Design the sliding lower half of an exoskeleton's shank. Datum: ankle axis.

Above, it slides in a sleeve with a channel 26.2 × 12.2 mm, running from 65 to 290 mm below the knee. Knee to ankle is set from 350 to 470 mm in 10 mm steps. A sprung 5 mm pin enters 5 mm deep from behind, 281 mm below the knee. A 6 mm dowel shows the setting, 128 mm below the knee at the shortest.

Below, it carries a pressed-in 16 mm ankle pin between bush flanges 12.2 mm apart. Two spring plungers in the foot, 24 mm ahead of and behind the axis, push up to the axis's level when the foot rests 8° toe-up. The foot's fork floor, 15 mm below the axis, must stop it at 15° up and 25° down.

Load: 1,000 N on the foot, 77 mm inward, up to 128 mm ahead. 120 a year.

Bending decides this bar. The load gives 77 N m sideways and 128 N m fore and aft; on 26 × 12 mm, less the locking hole, that is about 250 MPa together. 7075-T6 plate has about twice that yield.

That covers a single load, but walking repeats it, and a million strides of 2 s are under 600 hours. Smooth 7075-T6 lasts at about 0 to 250 MPa, so nothing is left for the locking holes. They lie in the edge that a load ahead stretches, and at their mouths the peak is nearly 400 MPa. A bar of it can crack there in use. So I mill the bar from 42CrMo4 plate, bought quenched and tempered to at least 1,000 MPa tensile strength, at the same 26 × 12 mm. Milled, that lasts at about 0 to 550 MPa. The bar weighs 0.8 kg, 0.5 kg more than in aluminium. It is blackened and oiled against rust, in a layer too thin to matter in the sleeve's channel.

It reaches 280 mm above the ankle, so 100 mm stays in the sleeve at the longest setting and it just fits at the shortest.

Thirteen 5.1 mm holes in the rear edge, 10 mm apart, take the locking pin. Their mouths are chamfered so that it snaps in.

At the ankle, two ears reach 37.5 mm fore and aft over the plungers. The heel ear ends in a slope that lies flat on the fork's floor after 33° of drop. The toe ear has a hook that meets the floor after 7° of rise. So the bar is its own stop, and the springs never go solid. The 16 mm bore is reamed for the press fit.

The model, in CadQuery:

```python
"""Shank bar, milled from 42CrMo4 quenched and tempered to at least 1000 MPa, and blackened. From the ankle axis: X points down the leg and Y to the rear, so the bar runs up along -X. At rest both ears touch their plungers. The heel's ear rolls on its plunger until its slope lies on the fork's floor; the toe's stops on its hook."""

import math
import cadquery as cq

ANKLE_REST = 8  # the heel spring's preload holds the toe up
ANKLE_RANGE = (-25, 15)
SHANK_LEAST = 350
LINK_TRAVEL = 120
PLATE = 12  # the bar's thickness
LOCK_X = 281
LOCK_PIN_D = 5
LOCK_IN = 5
LINK_BAR_W, LINK_BAR_X, POINTER_X, POINTER_D = 26, 70, 128, 6
TICK_PITCH = 10
ANKLE_PIN_D = 16
ANKLE_EYE_R = 14
FORK_FLOOR = 15
EAR_R = 12
EAR_TIP = 37.5
HOOK_Y = 31
LEAD_IN = 0.5


def reamed(body, x, d):
    """An H7 hole through the plate with a lead-in at both ends."""
    r = d / 2
    profile = [(0, 0), (r + LEAD_IN, 0), (r, LEAD_IN), (r, PLATE - LEAD_IN), (r + LEAD_IN, PLATE), (0, PLATE)]
    return body.cut(cq.Workplane("XZ", origin=(x, 0, 0)).polyline(profile).close().revolve(360, (0, 0), (0, 1)))


def outline(points, radius=0):
    """A plate with a closed outline and rounded corners; a third number in a point is its own radius."""
    body = cq.Workplane("XY").polyline([p[:2] for p in points]).close().extrude(PLATE)
    for p in points:
        if r := (p[2] if len(p) > 2 else radius):
            body = body.edges(cq.selectors.NearestToPointSelector((p[0], p[1], PLATE / 2))).fillet(r)
    return body


def rounded(x0, x1, y0, y1, radius):
    return outline([(x0, y0), (x1, y0), (x1, y1), (x0, y1)], radius)


TICKS = [k * TICK_PITCH - LINK_TRAVEL / 2 for k in range(LINK_TRAVEL // TICK_PITCH + 1)]


def setting_holes(body, least):
    """One for each tick of the scale, in the bar's rear edge; the sprung lock pin rides on the edge and snaps into the next of them."""
    r, depth = (LOCK_PIN_D + 0.1) / 2, LOCK_IN + LEAD_IN
    profile = [
        (0, 0),
        (r + LEAD_IN, 0),
        (r, -LEAD_IN),
        (r, -depth),
        (0.05, -depth - 1.5),  # the drill's point
        (0, -depth - 1.5),
    ]
    drill = cq.Workplane("XY").polyline(profile).close().revolve(360, (0, 0), (0, 1))
    for x in TICKS:
        body = body.cut(drill.translate((LOCK_X - least - LINK_TRAVEL / 2 - x, LINK_BAR_W / 2, PLATE / 2)))
    return body


drop, rise = math.radians(ANKLE_REST - ANKLE_RANGE[0]), math.radians(ANKLE_RANGE[1] - ANKLE_REST)
corner, hook = FORK_FLOOR / math.sin(drop), lambda y: (FORK_FLOOR - y * math.sin(rise)) / math.cos(rise)
slope = (corner - EAR_TIP) * math.tan(drop)
ears = [(-34, 5, 0), (slope - 6, EAR_TIP, 3), (slope, EAR_TIP, 0), (0, corner, EAR_R), (0, -HOOK_Y, 3), (hook(HOOK_Y), -HOOK_Y, 0), (hook(EAR_TIP), -EAR_TIP, 0), (-10, -EAR_TIP, 6), (-34, -5, 0)]

part = (
    outline(ears)
    .rotate((0, 0, 0), (0, 0, 1), -ANKLE_REST)
    .union(rounded(LINK_BAR_X - SHANK_LEAST, -15, -LINK_BAR_W / 2, LINK_BAR_W / 2, 3))
)
part = part.edges("|Z").filter(lambda e: -40 < e.Center().x < -20).fillet(12)

# Blends the inside corners where the ears leave the eye.
part = part.union(cq.Workplane("XY").circle(ANKLE_EYE_R).extrude(PLATE))
part = part.edges("|Z").edges(cq.selectors.BoxSelector((-5, -ANKLE_EYE_R, 0), (5, ANKLE_EYE_R, PLATE))).fillet(3)

part = reamed(part, 0, ANKLE_PIN_D)
part = reamed(part, POINTER_X - SHANK_LEAST, POINTER_D)
part = setting_holes(part, SHANK_LEAST)

result = part
```
